In each of a camera drone's four motors this part is the rotor's body: it joins the shaft, the magnets and two swinging blades, and spins at up to 9,000 rpm. Measured up the shaft from the top of the arm's 27 mm housing, a bought magnet ring with its own steel flux ring, 24.35 mm outside, sits from z 3.05 to 8.05 round windings that reach z 9.4 at their outer ends. The shaft's seat is 3.015 mm in diameter and starts at z 9.6. Two M2 screws with 3 mm shoulders, 12 mm apart, hold the blades on a face at z 12.8; each blade pulls outward with about 60 N, and the peak torque is 43 mN m. The windings need cooling air. The yearly need is 120,000.

At 9,000 rpm any runout shakes the camera, so bore and shaft hole should be cut in one clamping. That points to turning from bar. The magnets bring their own steel ring, so the bell need not carry flux and can be aluminium. 7075-T6 gives the small threads strength.

The skirt is 26 mm outside and 24.4 mm inside, which leaves 0.8 mm of wall and a thin glue gap for the magnets. It ends 0.5 mm above the housing.

The top is 3.2 mm thick. That gives the shaft a press seat and the M2 screws their thread, and stays only 0.2 mm clear of the windings. The spokes sweep over them at full speed, so a stator wound higher than z 9.4 must be turned away before assembly.

Four milled windows let air through to the windings. The spoke with the blade screws is 4.8 mm wide, so 1.4 mm of metal stands on each side of a hole. The other spoke carries no screws and is 4 mm wide.

The model, in FreeCAD:

```python
"""Bell."""

import FreeCAD as App
import Part
from FreeCAD import Vector

TIP_THREAD = 2
BELL_D, BELL_BORE, BELL_Z, BELL_TOP = 26, 24.4, (0.5, 12.8), 3.2
WINDOW_R, WINDOW_CORNER, SPOKES = 11.2, 1.2, (2, 2.4)
HUB_R = 6
SHAFT_D = 3


def bell_window():
    z, height = BELL_Z[1] - BELL_TOP - 1, BELL_TOP + 2
    window = Part.makeCylinder(WINDOW_R, height, Vector(0, 0, z))
    window = window.common(Part.makeBox(WINDOW_R, WINDOW_R, height + 2, Vector(*SPOKES, z - 1))).Solids[0]
    corners = [e for e in window.Edges if e.BoundBox.ZLength > height / 2]
    return window.makeFillet(WINDOW_CORNER, corners)


def make_bell():
    low, high = BELL_Z
    points = [(SHAFT_D / 2, high), (SHAFT_D / 2, high - BELL_TOP + 0.3), (SHAFT_D / 2 + 0.3, high - BELL_TOP), (BELL_BORE / 2, high - BELL_TOP), (BELL_BORE / 2, low + 0.3), (BELL_BORE / 2 + 0.3, low),
              (BELL_D / 2, low), (BELL_D / 2, high - 0.4), (BELL_D / 2 - 0.4, high)]
    profile = Part.makePolygon([Vector(x, 0, z) for x, z in points + points[:1]])
    bell = Part.Face(profile).revolve(Vector(0, 0, 0), Vector(0, 0, 1), 360)

    window = bell_window()
    mirrored = window.mirror(Vector(0, 0, 0), Vector(1, 0, 0))
    cuts = [window, mirrored]
    cuts += [w.mirror(Vector(0, 0, 0), Vector(0, 1, 0)) for w in (window, mirrored)]
    for x in (-HUB_R, HUB_R):
        cuts.append(Part.makeCylinder(TIP_THREAD / 2, high + 1, Vector(x, 0, 0)))
    return bell.cut(cuts)


result = make_bell()
Part.show(result)
```
